- One pole of a robot's charging port: a dock's sprung finger touches it outside, and a cable is bolted on inside.
- Datum: the cable's M5 screw, on the flat top of a plastic holder; forward is towards the dock.
- The finger presses back with 20 N, 41.5 mm forward and 1.5 mm below the holder's top.
- The holder has a 2.9 mm tapping screw 15 mm forward, a wall 8 mm behind the datum that can take thrust, and a channel 20.6 mm wide.
- On the way out the contact passes a slot 21 × 2.5 mm in the robot's skin, put in from outside.
- 50 A for up to ten minutes, several times a day; the finger wipes at each docking.
- 8,000 a year.

At 50 A the contact must be a good conductor with a face that stays clean. I stamp it from 1.5 mm brass C260 in a progressive die, which 8,000 a year repays, and plate it with silver.

It is a flat strip, 20 mm wide to suit the channel, with its front end bent down. This lip is 6 mm high, but the bend's outside radius of 3 mm takes its upper half. The flat face starts 1.5 mm below the holder's top, just at the finger's height, so it has 3 mm of margin below and none above. Before the die is made, the bend's inside radius must come down from 1.5 to 0.5 mm, which annealed C260 stands; the flat face then starts 1 mm above the finger.

The narrowest section between cable and dock is at the 3.4 mm fixing hole: 16.6 × 1.5 mm, or 2.0 A/mm².

The strip ends 8 mm behind the cable's hole and butts on the holder's wall. The dock's 20 N therefore goes into the wall and doesn't work on the screws. The flat end passes the skin's slot, and the lip stays outside. Its corners are rounded to 1.5 mm.

CAD program (CadQuery, mm):

```python
"""Charge contact."""

import cadquery as cq

CLEAR_M3 = 3.4
CLEAR_M5 = 5.5
CONTACT_W = 20
CONTACT_T = 1.5
CONTACT_LIP = 6
CONTACT_FACE_Y = 218.5
CONTACT_CORNER_R = 1.5
CONTACT_END_Y, CONTACT_SCREW_Y, STRIP_SCREW_Y = 169, 177, 192  # the end that takes the dock's thrust, the terminal, the strip's own fixing

end_y = CONTACT_END_Y - CONTACT_SCREW_Y
face_y = CONTACT_FACE_Y - CONTACT_SCREW_Y
lip_z = CONTACT_T - CONTACT_LIP
bend_y, bend_z = face_y - 2 * CONTACT_T, -CONTACT_T  # centre of the bend, with one thickness' inside radius

piece = (
    cq.Workplane("YZ")
    .moveTo(end_y, CONTACT_T)
    .lineTo(bend_y, CONTACT_T)
    .tangentArcPoint((face_y, bend_z), relative=False)
    .lineTo(face_y, lip_z)
    .lineTo(face_y - CONTACT_T, lip_z)
    .lineTo(face_y - CONTACT_T, bend_z)
    .tangentArcPoint((bend_y, 0), relative=False)
    .lineTo(end_y, 0)
    .close()
    .extrude(CONTACT_W / 2, both=True)
    .edges("(|Z and <Y) or (|Y and <Z)")
    .fillet(CONTACT_CORNER_R)
)

terminal_hole = cq.Workplane("XY").circle(CLEAR_M5 / 2).extrude(CONTACT_T)
fixing_hole = (
    cq.Workplane("XY")
    .center(0, STRIP_SCREW_Y - CONTACT_SCREW_Y)
    .circle(CLEAR_M3 / 2)
    .extrude(CONTACT_T)
)

result = piece.cut(terminal_hole).cut(fixing_hole)
```
